- Carries and turns the vial tray of a bench autosampler. 400 a year.
- Depths are measured down from the underside of the tray's plate.
- Plate: 3 mm thick, centre hole 8.1 mm, three 3.4 mm holes at 10 mm radius, at 90°, 200° and 330°. It comes off for cleaning and must go back one way only.
- Two 608 bearings (8 x 22 x 7 mm) in a fixed housing, at depths 8 to 15 and 27 to 34 mm. A wave washer under the lower one takes out their play; a 0.7 mm E-clip for a 6 mm groove holds it.
- Toothed pulley, bore 8 mm, at depths 36 to 52 mm, with one set screw.
- Sensor disc with a 3.4 mm centre hole, its top at depth 53 mm.
- Above the housing, a fixed collar leaves 33 mm of diameter.
- Load: a needle unit presses down with up to 34 N, 105 mm off the axis. Solvent may drip on it.

The load on the tray acts far outside two small bearings, so the shaft has to stand bending. 34 N x 105 mm = 3,570 N mm; on the 8 mm seat that is 3,570 / 50 = 71 MPa, which stainless 303 bears easily. It also turns well and stands the solvents.

The upper seat is 8.008 mm, a press fit. Below it the shaft is 7.99 mm, so the lower inner ring can slide and the wave washer can load both bearings. The two differ by only 0.018 mm, so they are ground after turning. A 12 mm shoulder bears on the upper inner ring and stays off the outer one.

The 30 mm flange seats the plate and gives the three M3 threads 6 mm of length. Their uneven angles let the plate on one way only. A 7.9 mm spigot centres it and, at 2.5 mm high, ends below its top face. An M3 thread in the lower end holds the sensor disc.

The part in FreeCAD (millimetres):

```python
"""Spindle, upright as in use. The tray's plate is called the carrier here: its top is at z = 115, and its underside, from which depths are measured, at z = 112."""

import FreeCAD as App
import Part
from FreeCAD import Vector
from math import cos, radians, sin

CARRIER = 115
BEARINGS = (78, 97)
SPINDLE_END = 59
SPINDLE_SEATS = [(7.99, SPINDLE_END, BEARINGS[1] - 1), (8.008, BEARINGS[1] - 1, BEARINGS[1] + 7)]  # diameter, from, to
CLIP_Z = BEARINGS[0] - 0.7  # room for the wave washer, part pressed
UP = Vector(0, 0, 1)
DOWN = Vector(0, 0, -1)
PITCH = {3: 0.5}


def facing(way, points):
    """Places whose direction points out of the work."""
    return [(p, way) for p in points]


def polar(r, angle, z=0):
    return Vector(r * cos(radians(angle)), r * sin(radians(angle)), z)


CARRIER_SCREWS = facing(UP, [polar(10, a, CARRIER) for a in (90, 200, 330)])  # thumb screws; the carrier goes back one way only


def drill(shape, places, d, depth):
    return shape.cut([Part.makeCylinder(d / 2, depth, p, -way) for p, way in places])


def tap(shape, places, d, depth):
    """A blind thread with its core hole."""
    shape = drill(shape, places, d, depth)
    return drill(shape, places, round(d - PITCH[d], 1), depth + 3 * PITCH[d])


def turned(*profile):
    points = [Vector(r, 0, z) for r, z in profile]
    face = Part.Face(Part.makePolygon(points + points[:1]))
    return face.revolve(Vector(0, 0, 0), Vector(0, 0, 1), 360)


(slip, _, step), (tight, _, seat), clip = *[(d / 2, a, b) for d, a, b in SPINDLE_SEATS], CLIP_Z
spindle = turned((0, SPINDLE_END), (3.5, SPINDLE_END), (slip, SPINDLE_END + 0.5), (slip, clip - 0.8), (3, clip - 0.8), (3, clip), (slip, clip),
                 (slip, step), (tight, step), (tight, seat), (6, seat), (6, seat + 2), (15, seat + 2), (15, CARRIER - 3), (3.95, CARRIER - 3), (3.95, CARRIER - 0.5), (0, CARRIER - 0.5))
spindle = drill(spindle, CARRIER_SCREWS, 3, 9)
spindle = tap(spindle, facing(DOWN, [Vector(0, 0, SPINDLE_END)]), 3, 6)

result = spindle
Part.show(result)
```
